A thin shaft runs the length of a robot's forearm and turns the tool from a motor at the elbow.

- At each end it enters a splined hub: 18 teeth, module 0.5, 25°, bore 8.25 mm. The hubs' mouths are 801 mm apart. The front hub is 20 mm deep, the rear one 26.
- Halfway along, it runs in a bush of 10.15 mm bore. It is pushed in through that bush from the rear.
- It must find its own place lengthwise, with a little float and no clips.
- 3,570 rpm, both ways. Torque 3.4 N m, peaks of 8.4.
- It runs inside a closed tube, out of reach once fitted.
- 600 a year.

The bush sets the largest diameter, so the body is 10 mm drawn bar, the same size as the spline's tips. Tempered 42CrMo4 needs no heat treatment after cutting, which would bend so slim a part. Only the ends are turned and hobbed.

Each end has a 2 mm cone to find its hub, 12 mm of spline including that cone, and a 7 mm neck where the hob runs out. The neck is the weakest section, at 7.6 mm. A peak of 8.4 N m gives 16T/πd³ = 97 MPa there.

The full body can't enter a hub's 8.25 mm bore, so its shoulders locate the rod. At 838.4 mm overall they stand 0.3 mm off each mouth, and that is the float.

The bush is needed for speed. Between its ends alone the rod would whirl at about 1,700 rpm. Held in the middle, it is good for over 6,500.

CAD program (FreeCAD, mm):

```python
"""Twist rod."""

import math
import FreeCAD as App
import Part
from FreeCAD import Vector


class Teeth:
    def __init__(self, module, count, angle=20, backlash=0.05):
        self.module = module
        self.count = count
        self.angle = angle
        self.backlash = backlash

    @property
    def pitch_r(self):
        return self.module * self.count / 2

    @property
    def tip_r(self):
        return self.pitch_r + self.module

    @property
    def root_r(self):
        return self.pitch_r - 1.25 * self.module


Z = Vector(0, 0, 1)


def polar(r, angle):
    return Vector(r * math.cos(math.radians(angle)), r * math.sin(math.radians(angle)), 0)


FOREARM = 850
TWIST_SPLINE = Teeth(0.5, 18, 25, 0.01)
PAIR_MOTOR_X = 82
SHORT_PINION = 36
TWIST_PLANE = PAIR_MOTOR_X - SHORT_PINION
PLATE_BEARING = (20, 32, 10)
PLATE_FLOOR = 63  # the bottom of the motor plate's gear pocket


def involute(base_r, r):
    angle = math.acos(min(1, base_r / r))
    return math.tan(angle) - angle


def toothed(teeth):
    """The outline of involute teeth, one of them on +x."""
    base_r = teeth.pitch_r * math.cos(math.radians(teeth.angle))
    root, tip = teeth.root_r, teeth.tip_r
    thick = math.pi * teeth.module / 2 - teeth.backlash
    foot, step, edges = max(root, base_r), 360 / teeth.count, []

    def half(r):
        return math.degrees(thick / 2 / teeth.pitch_r + involute(base_r, teeth.pitch_r) - involute(base_r, r))

    middle = (foot + tip) / 2
    for k in range(teeth.count):
        a = k * step
        if foot > root:
            edges.append(Part.LineSegment(polar(root, a - half(foot)), polar(foot, a - half(foot))).toShape())
        edges.append(Part.Arc(*[polar(r, a - half(r)) for r in (foot, middle, tip)]).toShape())
        edges.append(Part.Arc(polar(tip, a - half(tip)), polar(tip, a), polar(tip, a + half(tip))).toShape())
        edges.append(Part.Arc(*[polar(r, a + half(r)) for r in (tip, middle, foot)]).toShape())
        if foot > root:
            edges.append(Part.LineSegment(polar(foot, a + half(foot)), polar(root, a + half(foot))).toShape())
        edges.append(Part.Arc(polar(root, a + half(foot)), polar(root, a + step / 2), polar(root, a + step - half(foot))).toShape())
    return Part.Face(Part.Wire(edges))


TWIST_GEAR_SEAT = PLATE_FLOOR - TWIST_PLANE
TWIST_GEAR_SPLINE = (1, TWIST_GEAR_SEAT + PLATE_BEARING[2])
COUPLING_SPLINE = (76, 96)
NOSE = 2  # the cone that leads a shaft into its spline

# The shaft between two splined hubs, with 0.3 of float at each
spline, run_out = 12, 7
sunk = spline + run_out - 0.3
front = COUPLING_SPLINE[1] - FOREARM - sunk
rear = TWIST_PLANE + TWIST_GEAR_SPLINE[0] + sunk
length = rear - front

# Nose, spline and the hob's run-out
r = TWIST_SPLINE.tip_r
neck = round(TWIST_SPLINE.root_r - 0.07, 1)
step = spline + run_out

# The 45 degree cone runs on past the teeth and only trims their nose
nose = Part.makeCone(r - NOSE, r - NOSE + spline + 1, spline + 1)
end = toothed(TWIST_SPLINE).extrude(Z * spline).common(nose)
other_end = end.mirror(Vector(0, 0, length / 2), Z)

core = Part.makeCylinder(neck, length - 2 * spline, Vector(0, 0, spline))
body = Part.makeCylinder(r, length - 2 * step, Vector(0, 0, step))

result = core.multiFuse([body, end, other_end]).removeSplitter()
Part.show(result)
```
